In a small syringe drive, a steel slide frame stands in front of a plastic cradle, and this part is the lower of two that join them. The datum is the syringe's axis, with y to the back and heights from the part's middle. The frame's front face is at y = -23; there it is 11.5 mm wide, with M2 threads at x = ±3.5. The cradle has pockets 5.6 mm wide and 14.6 high at x = ±11, whose floor is at y = 2, with holes for 2.2 mm tapping screws from behind. Between them a slider and clip 15 mm wide travel up and down. A steel vane 0.5 mm thick travels with them at y = -9.5; it reaches out to x = -10.8 and may stray by 0.4 mm. The plunger loads the joint with up to 28 N, when the motor stalls, up or down, on the syringe's axis. Sixty are needed a year, for indoor use.

The part has to reach round a moving slider, so it is a U that is open to the back. Sixty a year don't justify a mould. I print it in PETG with the U flat on the bed, so that the layers run round the corners and the posts don't pull apart between layers.

- Posts: 5 mm wide and 14 high, 17 mm apart inside, which leaves the slider 1 mm on each side. Each has a 1.7 mm pilot hole, 8 mm deep, for its tapping screw.
- Web: 4 mm thick, with a recess 12.1 mm wide and 1 deep that centres the frame and leaves 3 mm. Two countersunk M2 screws hold it.
- Vane notch: 3 mm wide in the left post, leaving 1.1 mm beyond the vane's tip and 1.25 to each face.

The notch leaves 1.6 mm of post. If this part took all 28 N alone, each post would see 14 N x 11 mm = 154 N mm at the notch's front edge. On 1.6 x 14²/6 = 52 mm³ that is 2.95 MPa.

The model, in build123d:

```python
"""Lower bridge."""

from build123d import *

CLEARANCE = {2: 2.2, 2.2: 2.4, 3: 3.4, 8: 9}
SUNK_HEAD = {2: 4.48, 8: 17.92}  # ISO 10642
TAPPER_PILOT = 1.7
FIT = 0.3  # play on each side of what sits in a printed or laser-cut opening
SCREW_Y = -14
FRAME_FACE = -9
WAIST_W = 11.5
FRAME_SCREW_X = 3.5
VANE_Y = -9.5
VANE_TIP = -10.8
VANE_ROOM = 1.1
BRIDGE_W, BRIDGE_T, POST_W, POST_END = 27, 3, 5, 2
POST_X = (BRIDGE_W - POST_W) / 2
BRIDGES = {"lower": (79.5, 14), "upper": (125, 10)}  # middle, height
BARRIER_GAP = 3
CUT = Mode.SUBTRACT
FACING = Rot(90, 0, 0)  # z toward the viewer, y up
BEHIND = Rot(-90, 0, 0)  # z toward the back
high = BRIDGES["lower"][1]
vane_notch = True

seat = SCREW_Y + FRAME_FACE
with BuildPart() as u:
    with BuildSketch() as plan:
        with Locations((0, POST_END)):
            Rectangle(BRIDGE_W, POST_END - seat + BRIDGE_T, align=(Align.CENTER, Align.MAX))
            Rectangle(BRIDGE_W - 2 * POST_W, POST_END - seat - 1, align=(Align.CENTER, Align.MAX), mode=CUT)
            Rectangle(WAIST_W + 2 * FIT, POST_END - seat, align=(Align.CENTER, Align.MAX), mode=CUT)
        chamfer(plan.vertices().group_by(Axis.Y)[-1], 0.4)
        if vane_notch:
            with Locations((VANE_TIP - VANE_ROOM, VANE_Y)):
                Rectangle(POST_W, BARRIER_GAP, align=(Align.MIN, Align.CENTER), mode=CUT)
    extrude(amount=high / 2, both=True)
    with Locations(*[Pos(sx * FRAME_SCREW_X, seat - BRIDGE_T, 0) * FACING for sx in (-1, 1)]):
        CounterSinkHole(CLEARANCE[2] / 2, SUNK_HEAD[2] / 2, BRIDGE_T + 1, 90)
    with Locations(*[Pos(sx * POST_X, POST_END, 0) * BEHIND for sx in (-1, 1)]):
        Hole(TAPPER_PILOT / 2, 8)

result = u.part
```
